Where a mandolin's fingerboard runs on over the body, something must carry it above the soundboard. Take the middle of the neck's shoulder, on the soundboard's flat border, as datum: the fingerboard's underside is 8.5 mm up there and climbs at 5.5° toward the tail, 38 mm wide at first, 41 mm wide 60 mm on and ending 105 mm on in a tongue 22 mm wide, while the soundboard stays flat for 39 mm and then rises on a 180 mm radius. The neck's tenon stands in the way for 25.3 mm, 28.7 mm wide at the shoulder, 17.7 mm at its waist and 24.1 mm near its tip; fingers press the board with 20 N, the arched part of the soundboard should stay as free as possible, and 600 are made a year.

The piece is a wedge between two given surfaces, so its height follows: 8.5 mm at the shoulder and about 13 mm at its far end. It is maple, routed from board, with its underside cut to the soundboard's arch so that the glue line stays thin.

I make it 36 mm wide. The fingerboard then overhangs it by about 1 mm a side at the shoulder and 2.5 mm at the end, which hides the joint.

It is 61 mm long. Only the last 22 mm stand on the arched part of the soundboard; the rest is on the flat border. The fingerboard's last 44 mm, mostly the narrow tongue, run on past the riser and carry themselves, as is common on F-style mandolins.

The notch for the tenon is 0.25 mm wider a side and 0.5 mm deeper than the tenon, so the riser drops over it freely. This leaves two legs, 3.4 mm wide at their tips. They are glued above and below, so they needn't stand alone.

The part in CadQuery (millimetres):

```python
"""Riser. The middle of the neck's shoulder, on the flat border, is at (0, 309, 0); y runs toward the head, z up."""

from math import cos, radians, sin, tan
import cadquery as cq

DEPTH = 45
EDGE = 5
RIB = DEPTH - 2 * EDGE
JOINT_Y = 309  # shoulders of the neck
DOVETAIL_W, DOVETAIL_R, FLANK_L, FLANK_ANGLE = 14, 5.5, 12, 14  # at the narrowest, at the foot of the heel
DOVETAIL_TAPER, DOVETAIL_ROOM = 3, 0.5  # degrees by which each flank of the tenon leans outward over RIB, up to the soundboard's underside (from there it runs straight up); the riser's room round the tenon
CROWN_R, BORDER_R, ARCH_ANGLE = 260, 180, 15  # from the crown to the flat border
ARCH_Y, ARCH_RUN = 140, 32  # middle, straight part of the crown
PITCH = 5.5
NUT_Y, NUT_Z = 496.5, -9.5
RISER_W, RISER_END = 36, 248

ARCH_R = (CROWN_R + BORDER_R) * sin(radians(ARCH_ANGLE))
ARCH_H = (CROWN_R + BORDER_R) * (1 - cos(radians(ARCH_ANGLE)))
NECK = cq.Plane(origin=(0, NUT_Y, NUT_Z), xDir=(1, 0, 0), normal=(0, sin(radians(PITCH)), cos(radians(PITCH))))


def arched_top():
    """The upper end of the arched top, solid below its outer face."""
    half = radians(ARCH_ANGLE / 2)
    bend = (CROWN_R * sin(2 * half), BORDER_R * (1 - cos(2 * half)))
    return (
        cq.Workplane("XZ", origin=(0, ARCH_Y + ARCH_RUN / 2, 0))
        .moveTo(0, -EDGE)
        .lineTo(0, ARCH_H)
        .threePointArc((CROWN_R * sin(half), ARCH_H - CROWN_R * (1 - cos(half))), bend)
        .threePointArc((ARCH_R - BORDER_R * sin(half), BORDER_R * (1 - cos(half))), (ARCH_R, 0))
        .lineTo(2 * ARCH_R, 0)
        .lineTo(2 * ARCH_R, -EDGE)
        .close()
        .revolve(360, (0, 0, 0), (0, 1, 0))
    )


# the room for the tenon, with sharp corners
corner = DOVETAIL_R * tan(radians((90 + FLANK_ANGLE) / 2))  # from a corner to the end of its rounding
flank = FLANK_L + DOVETAIL_ROOM + 2 * corner
mouth_x = DOVETAIL_W / 2 + DOVETAIL_R + RIB * tan(radians(DOVETAIL_TAPER)) + DOVETAIL_ROOM / 2 - corner
inner_x = mouth_x + flank * sin(radians(FLANK_ANGLE))
inner_y = JOINT_Y - flank * cos(radians(FLANK_ANGLE))

riser = (
    cq.Workplane("XY")
    .polyline([
        (-RISER_W / 2, RISER_END),
        (RISER_W / 2, RISER_END),
        (RISER_W / 2, JOINT_Y),
        (mouth_x, JOINT_Y),
        (inner_x, inner_y),
        (-inner_x, inner_y),
        (-mouth_x, JOINT_Y),
        (-RISER_W / 2, JOINT_Y),
    ])
    .close()
    .extrude(2 * ARCH_H)
    .edges("|Z")
    .edges("not(<X or >X)")
    .fillet(DOVETAIL_R)
)

above_neck = cq.Workplane(NECK).rect(2 * RISER_W, 2 * NUT_Y).extrude(2 * ARCH_H)
riser = riser.cut(above_neck).cut(arched_top())

result = riser
```
